- Guides a robot's bumper in and out, returns no force itself, and ends the stroke both ways.
- Datum: the seat face on the bumper's plastic boss; distances run inward.
- Boss: M6 female thread, 8 mm deep, in a 17 mm face.
- Guide: fixed acetal block from 22 to 72 mm with the bumper out. One bore is 8 mm, its partner 80 mm away is 8.5 mm; both take the same pin.
- Spring, 12 mm inside, between boss and guide.
- Stroke: 5 mm, then a hard stop. The bumper must not fall out.
- A battery stands 104 mm from the datum.
- Load: 80 N along the axis, or across it at the bumper skin, 16 mm outside the datum.
- Splashed by floor cleaning.
- Yearly need: 1,200.

A wet sliding pin in acetal should not rust, so I turn it from stainless 303.

The shank is 7.84 mm, which leaves 0.16 mm in the close bore and 0.66 mm in the wide one, so small errors in pin spacing do not bind. An 11 mm shoulder fits inside the spring. It is 17 mm long and meets the guide after 22 − 17 = 5 mm. At the other end a groove of 6 mm diameter starts at 72 mm; its clip rests on the guide's back and holds the bumper in.

The M6 end has a relief of 4.6 mm diameter, so the shoulder seats fully. This is the weakest section: 80 N × 16 mm gives 134 MPa even if the shoulder carries none of the bending. At the guide's mouth, 80 N × 38 mm gives 64 MPa.

A 3 mm cross hole in the shoulder takes a tommy bar for tightening, before the spring goes on. The tip ends at 75 mm.

CAD program (build123d, mm):

```python
"""Bumper pin."""

from build123d import *

BUMPER_TRAVEL = 5
GUIDE = (110, 50, 27.5)
GUIDE_Y = -145
PIN_D = 8
PIN_SHOULDER = 11
PIN_THREAD = 8
BOSS_Y = -192
GUIDE_FRONT = GUIDE_Y - GUIDE[1] / 2
GUIDE_BACK = GUIDE_Y + GUIDE[1] / 2


def facing(point, way):
    return Plane(point, z_dir=way).location


def turned(section):
    """A round piece from its half section (radius, z)."""
    with BuildPart() as piece:
        with BuildSketch(Plane.XZ):
            Polygon(*section, align=None)
        revolve(axis=Axis.Z)
    return piece.part


BUMPER_GROOVE, PIN_RELIEF = (GUIDE_BACK - BOSS_Y, GUIDE_BACK - BOSS_Y + 0.8), 1.6
TOMMY_D, TOMMY_Z = 3, 8

r, shoulder, (near, far) = PIN_D / 2 - 0.08, GUIDE_FRONT - BUMPER_TRAVEL - BOSS_Y, BUMPER_GROOVE
with BuildPart() as pin:
    add(turned([(0, -PIN_THREAD), (2.3, -PIN_THREAD), (3, 0.7 - PIN_THREAD), (3, -PIN_RELIEF), (2.3, -PIN_RELIEF), (2.3, 0), (PIN_SHOULDER / 2, 0), (PIN_SHOULDER / 2, shoulder), (r, shoulder),
                (r, near), (3, near), (3, far), (r, far), (r, far + 1.7), (r - 0.5, far + 2.2), (0, far + 2.2)]))
    with Locations(facing((0, 0, TOMMY_Z), (0, 1, 0))):
        Hole(TOMMY_D / 2)

result = pin.part
```
